This shaft turns a robot's forearm about its own length and lets the wrist's leads pass from outside it to inside. Datum: the reducer's output face, forward positive.

- Reducer output: 44 mm pilot, 1.5 mm high; six M5 threads on a 27 mm circle; a 3 mm dowel at 18 mm radius, 30° from level.
- Bearing 55 × 72 × 9 mm, from 45 to 54 mm, pressed on.
- Seal for a 55 mm shaft, from 55.5 to 61.5 mm.
- Forearm: 55 mm bore from 63 mm to its floor at 65 mm; six M4 screws on a 46.5 mm circle and a 3 mm dowel at the top.
- Seven leads, as a bundle 13.4 × 8.2 mm, enter from above between 28 and 42 mm and leave forward. Their loop rolls round the shaft at 30 mm radius and more, in grease.
- Peak torque 43 N m; peak bending 40 N m near the lead entry.
- 500 a year.

One turned piece keeps the reducer pilot, bearing journal and forearm seat in line. The body is 50 mm outside, clear of the rolling leads, and 38 mm inside. A 7.5 mm web at the back takes the six M5 screws, whose heads fit in the bore.

The leads enter through a window 30 mm wide and 26 mm long. It leaves 630 mm² of the tube's section, open on one side. Treated as an open strip 6 mm thick, that section sees at most 43,000 × 6 / (630 × 6² / 3) = 34 MPa from torque. Bending adds about 11 MPa. 7075-T6 carries this easily.

A 58 mm collar stops the bearing, which goes on from behind; the seal goes on from the front. The rear dowel sits in a radial slot, so it clocks the shaft without fighting the pilot. The window's edges are tumbled round to a 0.5 mm radius, because leads rub there; the journal, the pilots and the seal's land are finish-turned after that.

The seal's land, from 56 to 62 mm, is hard-anodised, 0.04 mm thick, and polished to Ra 0.4 µm, with the rest masked. Bare 7075-T6 has about 150 HB, half of the 285 HB (30 HRC) that a lip seal needs, so the lip would wear a groove and let grease out. The hard layer has about 350 HV, and 30 HRC is about 300 HV. Half of the layer grows outwards, which brings the land from 54.96 to 55 mm across; the forearm's seat in front of it stays bare, at 54.96 mm.

The part in build123d (millimetres):

```python
"""Forearm shaft. z runs forward from the back of the reducer's flange, so the brief's datum, the output face, lies at z = 35; y points up."""

import math
from typing import NamedTuple
from build123d import *

LEAD_IN = 0.5
DRILL_POINT = math.tan(math.radians(20))
PILOT_PLAY = 0.04
PITCH = {3: 0.5, 4: 0.7, 5: 0.8, 6: 1.0, 8: 1.0, 12: 1.0}  # M8 and M12 are fine threads
CLEARANCE = {3: 3.4, 4: 4.5, 5: 5.5, 6: 6.6, 10: 11}
COUNTERBORE = {3: 6, 4: 8, 5: 10, 10: 18}
NECK_END = 134.5
SHAFT_D, SHAFT_BORE, SHAFT_WEB, SHAFT_END, SHAFT_PCD, SHAFT_WINDOW = 50, 38, 7.5, 150, 46.5, (102, 128, 30)
WINDOW_ROUND = 0.5  # on the window's edges, where the leads rub


class Reducer(NamedTuple):
    d: float
    flange: float
    body: float
    length: float  # from the back of the flange to the output face
    pcd: float
    screw: int
    angles: tuple
    recess: float  # takes the adapter's spigot
    o_ring: float
    adapter: float
    wave: float
    hub: tuple  # diameter, start, end
    bore: float
    key: float
    out_d: float
    out_thick: float
    out_pcd: float
    out_screw: int
    out_angles: tuple
    pin: tuple  # the dowel that clocks the link: radius, angle, diameter
    proud: float = 2.5  # of the output over the case
    cup: float = 0  # how far the flexspline reaches into the output


def evenly(count, start=0.0):
    return tuple(start + 360 * k / count for k in range(count))


SIZE_17 = Reducer(80, 8, 62, 35, 71, 4, evenly(8, 22.5), 54, 57, 8, 40, (18, -5, 12.5), 8, 3, 44, 13, 27, 5, evenly(6), (18, 30, 3))
OUTPUT_PILOT = 1.5
PIN_SPARE = 0.5
PIN_SLOT_PLAY, PIN_SLOT_RUN = 0.03, 1  # a dowel beside a close pilot stands in a slot: its play across, and its room along the radius
BEARING_4 = (55, 72, 9)
SEAL_4 = (55, 68, 6)
JOURNAL_GRIP = 0.015
DRIVE_4_X = 50


def facing(way, x=0.0, y=0.0, z=0.0):
    """The plane through a point that looks along "+X", "-Y" and so on."""
    normal = [0, 0, 0]
    normal["XYZ".index(way[1])] = 1 if way[0] == "+" else -1
    return Plane((x, y, z), x_dir=(0, 1, 0) if way[1] == "X" else (1, 0, 0), z_dir=normal)


def flipped(plane):
    return Plane(plane.origin, x_dir=plane.x_dir, z_dir=-plane.z_dir)


def polar(r, angle):
    return r * math.cos(math.radians(angle)), r * math.sin(math.radians(angle))


def ring(pcd, angles):
    return [polar(pcd / 2, a) for a in angles]


def revolved(points):
    """A solid of revolution about z through (radius, z) points."""
    with BuildPart() as part:
        with BuildSketch(Plane.XZ):
            Polygon(*[p for p, q in zip(points, [*points[1:], points[0]]) if math.dist(p, q) > 1e-6], align=None)
        revolve(axis=Axis.Z)
    return part.part


class Holes(NamedTuple):
    """A pattern of like holes that go into a plane."""

    plane: Plane
    spots: list
    d: float  # the thread's size if tapped
    depth: float
    kind: str = "drilled"  # or "tapped", "reamed", "faced" (flat at the bottom)
    blind: bool = False
    head: tuple = ()  # counterbore (diameter, depth) or countersink (diameter,)
    above: float = 0.6  # metal over the plane that the hole also passes
    run_out: float = 3  # pitches drilled under a blind thread
    point: float = DRILL_POINT

    @property
    def pitch(self):
        return PITCH[self.d]

    @property
    def drill_d(self):
        return self.d - self.pitch if self.kind == "tapped" else round(self.d - 0.2, 1) if self.kind == "reamed" else self.d

    @property
    def drill_depth(self):
        return self.depth + self.blind * (self.run_out * self.pitch if self.kind == "tapped" else self.kind == "reamed")

    def places(self, lift=0.0):
        return [self.plane.location * Pos(u, v, lift) for u, v in self.spots]

    def threads(self):
        return [{"male": False, "d": self.d, "pitch": self.pitch, "from": list(p.position), "to": list(q.position)}
                for p, q in zip(self.places(), self.places(-self.depth))]

    def cutters(self):
        r, core, above = self.d / 2, self.drill_d / 2, self.above
        if len(self.head) == 2:
            mouth = [(self.head[0] / 2, above), (self.head[0] / 2, -self.head[1]), (r, -self.head[1])]
        else:
            mouth = [(self.head[0] / 2 + above, above), (r, r - self.head[0] / 2)] if self.head else [(r, above)]
        end = [(core, -self.depth), (core, -self.drill_depth), (0, -self.drill_depth - self.point * core)] if self.blind else [(0, -self.depth)]
        cutter = revolved([(0, above), *mouth, (r, -self.depth), *end])
        return [place * cutter for place in self.places()]


class Pocket(NamedTuple):
    plane: Plane
    size: tuple
    r: float
    depth: float

    def cutters(self):
        with BuildPart() as part:
            with BuildSketch(self.plane):
                RectangleRounded(*self.size, self.r)
            extrude(amount=-self.depth)
        return [part.part]


class PinSlot(NamedTuple):
    """A blind slot that points at the plane's origin: the pilot there centres a part, and the dowel in the slot only clocks it."""

    plane: Plane
    r: float
    angle: float
    d: float

    @property
    def depth(self):
        return self.d + PIN_SPARE

    def outline(self, inset=0.0):
        with BuildSketch() as slot:
            with PolarLocations(self.r, 1, self.angle):
                SlotCenterToCenter(PIN_SLOT_RUN, self.d + PIN_SLOT_PLAY - 2 * inset)
        return slot.sketch

    def cutters(self):
        with BuildPart() as part:
            extrude(self.plane * self.outline().face(), self.depth, dir=-self.plane.z_dir)
        return [part.part]


def tapped(plane, spots, size, depth, blind=True):
    return Holes(plane, spots, size, depth, "tapped", blind)


def cleared(plane, spots, size, depth, sunk=0.0, countersunk=False):
    head = (round(2.24 * size + 0.1, 1),) if countersunk else (COUNTERBORE[size], sunk) if sunk else ()
    return Holes(plane, spots, CLEARANCE[size], depth, head=head)


def machine(*features):
    for feature in features:
        add(feature.cutters(), mode=Mode.SUBTRACT)


def stepped(steps, inside=False, lead_in=LEAD_IN):
    """The (radius, z) line of a turned face from (diameter, from, to) steps, with its outer corners chamfered."""
    sign, line = (-1 if inside else 1), []
    for k, (d, z0, z1) in enumerate(steps):
        for z, way, near in ((z0, 1, k - 1), (z1, -1, k + 1)):
            rise = sign * (d - steps[near][0]) / 2 if 0 <= near < len(steps) else 9
            c = min(lead_in, rise / 2, (z1 - z0) / 4)
            line += [(d / 2 - sign * c, z), (d / 2, z + way * c)][::way] if rise > 0.3 else [(d / 2, z)]
    return line


class Turned(NamedTuple):
    """The outside and the bore of a lathe piece, as steps from its lowest z up."""

    outside: list
    inside: list = []
    lead_in: float = LEAD_IN

    @property
    def outer(self):
        return stepped(self.outside, False, self.lead_in)

    @property
    def inner(self):
        return stepped(self.inside, True, self.lead_in)


def turn(piece):
    with BuildSketch(Plane.XZ) as section:
        line = piece.outer + (piece.inner[::-1] or [(0, piece.outside[-1][2]), (0, piece.outside[0][1])])
        Polygon(*[p for p, q in zip(line, [*line[1:], line[0]]) if math.dist(p, q) > 1e-6], align=None)
    revolve(Plane.XZ * section.sketch_local.face(), Axis.Z)


def output_ring(size):
    return ring(size.out_pcd, size.out_angles)


def pin_hole(face, spot, d):
    return Holes(face, [spot], d, d + PIN_SPARE, "reamed", True)


def output_pin(output, size):
    """The link's slot for the dowel in a reducer's output."""
    r, angle, d = size.pin
    return PinSlot(flipped(output.offset(size.length)), r, -angle, d)


SHAFT_RING = ring(SHAFT_PCD, evenly(6))
SHAFT_PIN = 90
BEARING_4_Z = NECK_END - BEARING_4[2] / 2 - DRIVE_4_X
SHAFT_TOP, SHAFT_COLLAR = facing("+Z", z=SHAFT_END - DRIVE_4_X), BEARING_4_Z + BEARING_4[2]
# The seal's land, from z = 91 to 97, is hard-anodised 0.04 thick, which brings it to 55.00, and polished to Ra 0.4; the rest is masked.
FOREARM_SHAFT = Turned(  # the bearing goes on from behind the collar, the seal from the front
    [(SHAFT_D, SIZE_17.length - OUTPUT_PILOT, BEARING_4_Z), (BEARING_4[0] + JOURNAL_GRIP, BEARING_4_Z, SHAFT_COLLAR),
     (BEARING_4[0] + 3, SHAFT_COLLAR, SHAFT_COLLAR + 2), (SEAL_4[0] - PILOT_PLAY, SHAFT_COLLAR + 2, SHAFT_END - DRIVE_4_X)],
    [(SIZE_17.out_d, SIZE_17.length - OUTPUT_PILOT, SIZE_17.length), (17, SIZE_17.length, SIZE_17.length + SHAFT_WEB),
     (SHAFT_BORE, SIZE_17.length + SHAFT_WEB, SHAFT_END - DRIVE_4_X)],
)
FOREARM_SHAFT_CUTS = [
    cleared(facing("-Z", z=SIZE_17.length), output_ring(SIZE_17), 5, SHAFT_WEB + 1),
    output_pin(Plane.XY, SIZE_17),
    tapped(SHAFT_TOP, SHAFT_RING, 4, 9),
    pin_hole(SHAFT_TOP, polar(SHAFT_PCD / 2, SHAFT_PIN), 3),
    Pocket(facing("+Y", y=SHAFT_D / 2, z=sum(SHAFT_WINDOW[:2]) / 2 - DRIVE_4_X), (SHAFT_WINDOW[2], SHAFT_WINDOW[1] - SHAFT_WINDOW[0]), 4.5, 15),
]

def window_edges(part):
    """Where the window breaks through the tube's outside and its bore."""
    z0, z1 = (x - DRIVE_4_X for x in SHAFT_WINDOW[:2])
    on_tube = lambda p: min(abs(math.hypot(p.X, p.Y) - d / 2) for d in (SHAFT_D, SHAFT_BORE)) < 0.01
    return [e for e in part.edges() if e.center().Y > 1 and z0 - 0.1 < e.center().Z < z1 + 0.1 and on_tube(e.center())]


shape = FOREARM_SHAFT
cuts = FOREARM_SHAFT_CUTS

with BuildPart() as piece:
    turn(shape)
    machine(*cuts)
    fillet(window_edges(piece), WINDOW_ROUND)

result = piece.part
```
